Two cameras and their washing nozzles stand on the sloping windscreen of a see-through model car. Design the screen; two are built a year.

Positions are (up the slope from the lower edge, across from the centreline), in mm.

- It lies on the edges of two side panels whose outer faces are 722 apart. The slope is 317 long between bonnet and roof.
- M5 threads beneath it: (50, ±338) and (285, ±338).
- Cameras at (245, -188) and (245, 215), each on four M3 screws, 38 up the slope by 20 across.
- Nozzles on one M3 screw each at (222, -115) and (186, 335).
- 4 mm tubes and camera leads come through from below. The leads' plugs measure 10 x 13 and cannot be taken off.
- What lies behind must stay visible, and the screen must lift off for service.
- Indoor use with plain water.

The screen must be clear, flat and removable, and only plain water touches it, so laser-cut acrylic serves. It is a 722 x 316.4 mm rectangle, 6 mm thick, which leaves half a millimetre at the roof.

Four 6.5 mm holes take the M5 screws into the threads below, with room for the sheet to grow. The cameras' eight holes and the two nozzle holes are 4.5 mm for M3 screws: 0.75 mm of play each way helps when a jet is aimed at its lens.

The plug decides the passages. Its diagonal is √(10² + 13²) = 16.4 mm, so a 20 mm hole lets it through with a split grommet closed round the lead afterwards. Three such holes stand at (270, -310), (285, -70) and (275, 100), near the equipment that they serve. One of them passes only a tube, but the common size keeps a single grommet. The highest leaves 21 mm of sheet to the upper edge.

The part in build123d (millimetres):

```python
"""Windscreen."""

import math
from build123d import *

FRAME_L = 1490
FRAME_W = 710
SIDE_Y = FRAME_W / 2
ROOF_Z = 600
SHEET = 6
SKIN_Y = SIDE_Y + SHEET
NOSE, COWL, BROW, ROOF_END, TAIL = (0, 299), (327, 383), (558, ROOF_Z), (1280, ROOF_Z), (FRAME_L, 378)
PANEL_HOLE = 6.5  # oversize for M5, so that the sheet can move
RIB_X = 326
RIB_SCREW_Z = -20
PANEL_BLOCK_HOLE = 17
SCREEN_BLOCK_S, ROOF_BLOCK_X, BACKLIGHT_BLOCK_S, TAIL_BLOCK_Z = (50, 285), (575, 1262), (35, 270), 260
CAMERA_HOLES = (38, 20)
SCREEN_CAMERA_S, SCREEN_CAMERA_Y = 245, (-188, 215)
SCREEN_HEADS = [(222, -115), (186, 335)]  # up the slope, across
TUBE_HOLE = 20
SCREEN_TUBE_HOLES = [(270, -310), (285, -70), (275, 100)]
X, Y, Z = Vector(1, 0, 0), Vector(0, 1, 0), Vector(0, 0, 1)
SIDES = (-1, 1)  # near, far


def holes(points, d):
    with Locations(*points):
        Circle(d / 2, mode=Mode.SUBTRACT)


def corners(w, h):
    return [(s * w / 2, t * h / 2) for s in SIDES for t in SIDES]


def spot(origin, up=Z, right=None):
    """A place whose z axis points along up."""
    return Location(Plane(origin, x_dir=right, z_dir=up))


def slope(low, high):
    """The place of a sheet that lies on the sides' edges, with x from one corner to the next."""
    along = Vector(high[0] - low[0], 0, high[1] - low[1]).normalized()
    return spot((low[0], 0, low[1]), along.cross(Y), along)


SCREEN_L = math.dist(COWL, BROW) - 0.5
AT_BONNET, AT_SCREEN, AT_BACKLIGHT = slope(NOSE, COWL), slope(COWL, BROW), slope(ROOF_END, TAIL)
AT_ROOF, AT_TAIL = Pos(0, 0, ROOF_Z), spot((FRAME_L, 0, 0), X, -Z)
AT_RIB = AT_BONNET * spot((RIB_X + SHEET, 0, 0), -X, Z)
PANEL_BLOCKS = {"windscreen": (AT_SCREEN, SCREEN_BLOCK_S), "roof": (AT_ROOF, ROOF_BLOCK_X), "rear window": (AT_BACKLIGHT, BACKLIGHT_BLOCK_S),
                "tail": (AT_TAIL, [-TAIL_BLOCK_Z]), "rib": (AT_RIB, [RIB_SCREW_Z])}  # the panel's inner face, and places along its x
BLOCK_SCREWS = {name: [(x, s * (SIDE_Y - PANEL_BLOCK_HOLE)) for x in along for s in SIDES] for name, (_, along) in PANEL_BLOCKS.items()}

with BuildPart() as screen:
    with BuildSketch():
        Rectangle(SCREEN_L, 2 * SKIN_Y, align=(Align.MIN, Align.CENTER))
        holes([(SCREEN_CAMERA_S + u, y + v) for y in SCREEN_CAMERA_Y for u, v in corners(*CAMERA_HOLES)], 4.5)
        holes(SCREEN_HEADS, 4.5)
        holes(BLOCK_SCREWS["windscreen"], PANEL_HOLE)
        holes(SCREEN_TUBE_HOLES, TUBE_HOLE)
    extrude(amount=SHEET)

result = screen.part
```
